This part carries an open brushless motor above the arm of a seagoing quadcopter. It holds the stator still and the shaft's two bearings in line. We need 10,000 a year.

Heights count from the seat, on the motor's axis. The seat is a flat 31.5 mm across, sunk 1.5 mm into the top of the arm's end with a closed rim round it; four M3 screws come up through it on a 19 mm circle and reach 4.5 mm above it. The stator has a 12 mm bore, is 8 mm thick, and its core's underside belongs at 21 mm. The bearings are 9 mm outside and 4 mm wide; the shaft and its spacer put them at 12 to 16 mm and at 26 to 30 mm. An end screw with a 5 mm head is driven into the shaft from below. The spinning bell's underside is at 32 mm.

The propeller pulls up with 20 N and the stator reacts 0.37 N m. Salt water gets everywhere and must be able to leave.

Everything that matters is concentric, so the foot is turned from 6061-T6 bar. The flange's threads are then drilled and the drain is milled in a jig, and black anodising protects it from salt.

A 25 mm flange, 4 mm thick, takes the four M3 threads. The column is 15 mm across, which just clears those screws, and steps to 12 mm at a height of 21 mm. That step sets the stator's height. Bonded over 8 mm, the stator's 0.37 N m is only 370/(2π x 36 x 8) = 0.2 MPa in the glue.

Both bearing seats are bored 0.007 mm under the rings for a light press. They are plugged for the anodising, since a film 0.015 mm thick would close each bore by 0.01 to 0.015 mm and more than double the press. Between them the bore narrows to 7.5 mm. The lower ring bears up against that shoulder, so the propeller's pull goes into metal and not into the press fit. Below, the bore opens to 9.5 mm for the bearing and the end screw.

A groove 2 mm wide and 2 mm deep crosses the flange's underside between the screws, and drains the bore down to the seat. A 2 mm cross hole through the middle of the flange would have its lower edge 1 mm above the seat, and leave that much salt water in the bore. The groove opens into the gap round the flange, which is (31.5 - 25)/2 = 3.25 mm wide. The seat's closed rim would still hold water 1.5 mm deep there and in the bore, so the arm's designer is asked for a notch through the rim at the arm's outer end, 2 mm wide and down to the seat, with the wall thickened inside so that 2.5 mm stays below it. Water reaches the notch round the flange, whichever way the foot is turned.

The model, in build123d:

```python
"""Motor foot."""

from build123d import *

FLANGE_D, FLANGE_H, COLUMN_D, MOTOR_PCD = 25, 4, 15, 19
STATOR_BORE = 12
STATOR_Z = 21
FOOT_H, FOOT_BORE, FOOT_RECESS, FOOT_DRAIN = 30, 7.5, 9.5, 2
BEARING_D = 9
BEARING_W = 4
LOWER_BEARING_Z = 12
BEARING_PRESS = 0.007
UP = (Align.CENTER, Align.CENTER, Align.MIN)


def half_section(points, radii=None):
    """Half section of a round piece through (r, z) points; radii rounds the corners that it numbers."""
    with BuildSketch() as sketch:
        Polygon(*points, align=None)
        for corner, radius in (radii or {}).items():
            fillet(sketch.vertices().sort_by_distance((*points[corner], 0))[0], radius)
    return Plane.XZ * sketch.sketch


def foot_outer():
    """From the top face down to the flange's underside."""
    return [(STATOR_BORE / 2 - 0.3, FOOT_H), (STATOR_BORE / 2, FOOT_H - 0.3), (STATOR_BORE / 2, STATOR_Z), (COLUMN_D / 2, STATOR_Z), (COLUMN_D / 2, FLANGE_H),
            (FLANGE_D / 2 - 0.4, FLANGE_H), (FLANGE_D / 2, FLANGE_H - 0.4), (FLANGE_D / 2, 0)]


def foot_lower_bore():
    r = (BEARING_D - BEARING_PRESS) / 2
    return [(FOOT_RECESS / 2 + 0.3, 0), (FOOT_RECESS / 2, 0.3), (FOOT_RECESS / 2, LOWER_BEARING_Z - 0.8), (r, LOWER_BEARING_Z - 0.3),
            (r, LOWER_BEARING_Z + BEARING_W), (FOOT_BORE / 2, LOWER_BEARING_Z + BEARING_W)]


def foot_upper_bore():
    r = (BEARING_D - BEARING_PRESS) / 2
    return [(r + 0.3, FOOT_H), (r, FOOT_H - 0.3), (r, FOOT_H - BEARING_W), (FOOT_BORE / 2, FOOT_H - BEARING_W)]


with BuildPart() as foot:
    revolve(half_section(foot_outer() + foot_lower_bore() + foot_upper_bore()[::-1]), Axis.Z)
    with PolarLocations(MOTOR_PCD / 2, 4):
        Cylinder(1.5, FLANGE_H, align=UP, mode=Mode.SUBTRACT)
    # The drain groove, open to the seat, runs between the screws
    Box(FLANGE_D + 1, FOOT_DRAIN, FOOT_DRAIN, rotation=(0, 0, 45), align=UP, mode=Mode.SUBTRACT)

result = foot.part
```
